In a ball launcher, a slow gear motor turns a feed wheel under the hopper. This part carries the motor, with the wheel's housing on top. Datum: the motor shaft's axis, with z = 0 on the base plate.

- Housing seat: level, at z = 49. It takes M3 screws 77 mm from the axis, at 147°, 227° and 332° from x.
- Base plate: M5 threads at x = ±99, y = 35 and -45.
- Motor: hangs below the seat. It has a 12 mm boss round the shaft and M3 threads at x = ±13.42, y = 0.75 and -14.75. They accept no more than 3 mm of screw; the screws are 6 mm long on 0.5 mm washers.
- The gearbox is 37 mm across, centred at y = -7, and the motor passes down through the base plate.
- Torque: 0.7 N m, 1.15 at its peak.
- Dry, indoors; 3,000 a year.

The seat must stand 49 mm above its screws with a motor hanging in the middle, so I bend a bridge with two outward feet from one strip of steel. It is laser-cut, tapped and zinc plated, and needs no die or weld.

The load is slight: 1.15 N m at 77 mm is 15 N, shared by three screws. Threads and screw length choose the sheet instead. At 3.04 mm, an M3 thread gets six turns in the deck itself, with no nuts to reach from below. The motor's 6 mm screws, less washer and sheet, enter it by 2.5 mm, inside the 3 mm allowed.

The legs' outer faces stand at x = ±86. That keeps the housing's outermost screw, at x = 68, on the flat top, and leaves room for the M5 heads beside the lower bends. The strip is 140 mm wide, since the farthest housing screw lies 56 mm off the middle. A 12.4 mm hole clears the motor's boss.

CAD program (CadQuery, mm):

```python
"""Feed deck."""

import math
import cadquery as cq

FEED_Y, DECK_H, DECK_T, DECK_HALF, DECK_LONG, DECK_FOOT = -225, 49, 3.04, 86, 140, 21
DECK_SCREWS = [(x, y) for x in (-99, 99) for y in (-45, 35)]
POCKET_R = 46
CHANNEL_TURN = math.degrees(math.asin(POCKET_R / -FEED_Y))  # the housing stands turned so far about the shaft, and its screws with it
FEED_EARS = [
    (77 * math.cos(math.radians(a + CHANNEL_TURN)), 77 * math.sin(math.radians(a + CHANNEL_TURN)))
    for a in (135, 215, 320)
]
FEED_MOTOR_HOLES = [(x, y) for x in (-13.42, 13.42) for y in (0.75, -14.75)]  # 37 mm gearbox: 31 mm circle, shaft 7 off its middle


def hat(half, high, foot, t, long):
    """A bridge of sheet on two feet, with its top at z = 0."""
    outer = [(half, 0), (half, t - high), (half + foot, t - high)]
    inner = [(half + foot, -high), (half - t, -high), (half - t, -t)]
    side = outer + inner

    def at_bend(edge):
        return abs(edge.Center().x) < half + foot / 2

    return (
        cq.Workplane("XZ")
        .polyline([*outer, *inner, *[(-x, z) for x, z in side[::-1]]])
        .close()
        .extrude(long / 2, both=True)
        # inside of the bends, then outside
        .edges("|Y exc (>Z or <Z)")
        .filter(at_bend)
        .fillet(t)
        .edges("|Y and (>Z or <Z)")
        .filter(at_bend)
        .fillet(2 * t)
    )


deck = (
    hat(DECK_HALF, DECK_H, DECK_FOOT, DECK_T, DECK_LONG)
    .copyWorkplane(cq.Workplane("XY"))
    .pushPoints([(0, 0)])
    .hole(12.4)
    .pushPoints(FEED_MOTOR_HOLES)
    .hole(3.4)
    .pushPoints(FEED_EARS)
    .hole(3)
    .pushPoints(DECK_SCREWS)
    .hole(5.5)
)

result = deck
```
